A small servo turns a ball screw through a coupling. This housing joins the motor to the screw's bearing block; 50 are made a year.

Lengths are from the block's face.
- Block: a 22 mm bearing seat whose bearings lie 2 mm below the face and must be held in. M4 threads, 13 deep, on a 46 circle at 45° and 225°, counted anticlockwise from the right as seen from the motor.
- A 14 mm locknut on the screw reaches out to 3 mm.
- Coupling: 20 mm across, from 7 to 32 mm, with set screws at 12 and 26 that are tightened from below after assembly.
- Motor: 40 mm square, 30 mm pilot, 6 mm flange with holes on the 46 circle, shaft 25 long. The shaft's tip must lie at 18 mm.

The screw can push its bearings toward the motor with 150 N. Motor torque is 0.32 N m.

The shaft's tip at 18 mm plus its 25 mm length makes the housing 43 mm long. It is a turned piece of 6061-T6, 56 mm across, anodised.

On the block's side a spigot of 21.96 mm enters the bearing seat by 2 mm. It centres the housing and also holds the bearings, so no separate cover is needed. The hole through it is 18 mm, which clears the 14 mm locknut.

From 4 mm onward the bore is 30. That gives the coupling 5 mm all round and runs straight out to become the motor's pilot.

Two 4.5 mm holes run the whole length. M4 x 60 screws pass the motor's flange and the housing, and enter the block by 11 mm, so one pair holds everything. For 150 N and 0.32 N m two are plenty.

Two 8 mm holes in the underside, at 12 and 26 mm, let a key reach the coupling's screws.

CAD program (FreeCAD, mm):

```python
"""Slide bell: z = 0 is the block's face, z points to the motor, and the underside is at -y."""

import math
import FreeCAD as App
import Part
from FreeCAD import Vector

CLEARANCE = {3: 3.4, 4: 4.5, 5: 5.5, 6: 6.6, 8: 9, 10: 11}  # ISO 273 medium
BEARINGS = {"608": (8, 12.5, 22, 7), "6004": (20, 27, 42, 12), "6005": (25, 32, 47, 12), "7205": (25, 34, 52, 15)}
LEAD_IN = 0.5
PILOT_PLAY = 0.04
SERVO_100 = dict(frame=40, length=96, pilot=30, pcd=46, screw=4, shaft=8, shaft_l=25, flange=6, rotor=20)
RING_SPIGOT = 2
FIXED_X = 303
FIXED_T = 20
FIXED_LIP_D = 18
SLIDE_BELL_D = 56
SLIDE_BELL_L = 43
SLIDE_COUPLING = (20, 25)
SLIDE_COUPLING_X = 330
Y, Z = Vector(0, 1, 0), Vector(0, 0, 1)


def bolt_circle(pcd, angles=(45, 135, 225, 315)):
    return [(pcd / 2 * math.cos(math.radians(a)), pcd / 2 * math.sin(math.radians(a))) for a in angles]


def hole(shape, places, d, deep, up=Z):
    """Holes that run down from each place."""
    return shape.cut([Part.makeCylinder(d / 2, deep, p, -up) for p in places])


def section(points):
    """Half the section of a turned piece, as (diameter, z)."""
    corners = [Vector(d / 2, 0, z) for d, z in points]
    return Part.Face(Part.makePolygon(corners + corners[:1]))


MOTOR_CORNERS = (45, 225)


def slide_bell_outside():
    spigot, c = BEARINGS["608"][2] - PILOT_PLAY, LEAD_IN
    return [(spigot - 2 * c, -RING_SPIGOT), (spigot, c - RING_SPIGOT), (spigot, 0), (SLIDE_BELL_D - 2 * c, 0), (SLIDE_BELL_D, c),
            (SLIDE_BELL_D, SLIDE_BELL_L - c), (SLIDE_BELL_D - 2 * c, SLIDE_BELL_L)]


def slide_bell_inside():
    bore = SERVO_100["pilot"]
    return [(bore + 2 * LEAD_IN, SLIDE_BELL_L), (bore, SLIDE_BELL_L - LEAD_IN), (bore, 4), (FIXED_LIP_D, 4), (FIXED_LIP_D, -RING_SPIGOT)]


SLIDE_SET_X = (SLIDE_COUPLING_X + 5, SLIDE_COUPLING_X + SLIDE_COUPLING[1] - 6)

bell = section(slide_bell_outside() + slide_bell_inside()).revolve(Vector(0, 0, 0), Z, 360)
bell = hole(bell, [Vector(x, y, SLIDE_BELL_L) for x, y in bolt_circle(SERVO_100["pcd"], MOTOR_CORNERS)], CLEARANCE[4], SLIDE_BELL_L)
bell = hole(bell, [Vector(0, -SLIDE_BELL_D / 2 - 1, x - FIXED_X - FIXED_T) for x in SLIDE_SET_X], 8, SLIDE_BELL_D / 2 + 1, -Y)  # reach the coupling's screws

result = bell
Part.show(result)
```
